At the front of an inductive sensor with 8 mm range, this part is the sensing face, keeps out water, chips and 100 bar jets from -25 to 70 °C, and holds the coil head. From the face, the brass barrel offers a recess 15.7 mm across and 1 mm deep, then a 14 mm bore to 14.3 mm with a 14.5 mm mouth; inside go a ferrite core 12 mm across, within 1%, and 5.7 mm long, which should lie as near the target as possible, and behind it a sleeve 11.8 mm across. Resin is first poured to 7.8 mm from the face, more is injected from the rear once the barrel is on and must not escape at the front, and the barrel's thread must not swell; 200,000 a year.

Every tenth of a millimetre in the face is taken from the range, so it is 0.8 mm thick and closed, with no joint. Glass-filled PBT moulds well at that wall and takes up little water.

The bore starts at 12.2 mm, which accepts the largest core without pressing on it, and opens by 0.6° a side for release. A flange 15.4 mm across and 1 mm thick seats in the recess and sets the face flush.

Two rings 14.1 mm across grip the 14 mm bore. They begin 10.4 mm from the face, behind the first resin, where the skirt is still hollow and can yield instead of spreading the barrel. The front ring is unbroken and dams the injected resin. The rear one has two 4 mm gaps that let resin in between them to bond the skirt. Side jaws form the rings. The gate mark is sunk 0.1 mm, so it can't stand proud.

The model, in build123d:

```python
"""Coil cup."""

from math import radians, tan
from build123d import *

DRAFT_ANGLE = 0.6
DRAFT = tan(radians(DRAFT_ANGLE))
CUP_PRESS = 0.1
PLAY = 0.1
THREAD_D = 18
EDGE = 0.2
CUP_SEAT_D = 14
FACE_D, DIMPLE_D, DIMPLE_L = 15.4, 1.2, 0.1
CUP_D, CUP_L, CUP_WALL, FLANGE_L = 13.8, 14, 0.8, 1  # the face's flange seats in the barrel's recess
RING_XS, RING_W = (11.2, 13), 0.8  # press rings on the hollow skirt; the front one is unbroken and dams the resin
VENT_W = 4  # gaps in the rear ring let the resin in between the rings


def turned(*outline, mode=Mode.ADD):
    """Revolves an outline of (x, diameter) corners about the axis."""
    with BuildSketch(mode=Mode.PRIVATE) as section:
        Polygon(*[(x, d / 2) for x, d in outline], align=None)
    return revolve(section.sketch, Axis.X, mode=mode)


def cup_bore(x):
    return x, CUP_D - 2 * CUP_WALL + 2 * DRAFT * (x - CUP_WALL)


tight_d = CUP_SEAT_D + CUP_PRESS
with BuildPart() as cup:
    for x in RING_XS:
        turned((x - RING_W, CUP_D), (x - RING_W / 2, tight_d), (x + RING_W / 2, tight_d), (x + RING_W, CUP_D))
    with Locations((RING_XS[1], 0, 0)):
        Box(2 * RING_W + PLAY, THREAD_D, VENT_W, mode=Mode.SUBTRACT)
    turned((0, 0), (0, FACE_D), (FLANGE_L, FACE_D), (FLANGE_L, CUP_D), (CUP_L, CUP_D), cup_bore(CUP_L), cup_bore(CUP_WALL), (CUP_WALL, 0))
    fillet(cup.edges().sort_by(Axis.X)[0], EDGE)
    turned((0, 0), (0, DIMPLE_D), (DIMPLE_L, DIMPLE_D - 2 * DIMPLE_L), (DIMPLE_L, 0), mode=Mode.SUBTRACT)  # sunk gate mark

result = cup.part
```
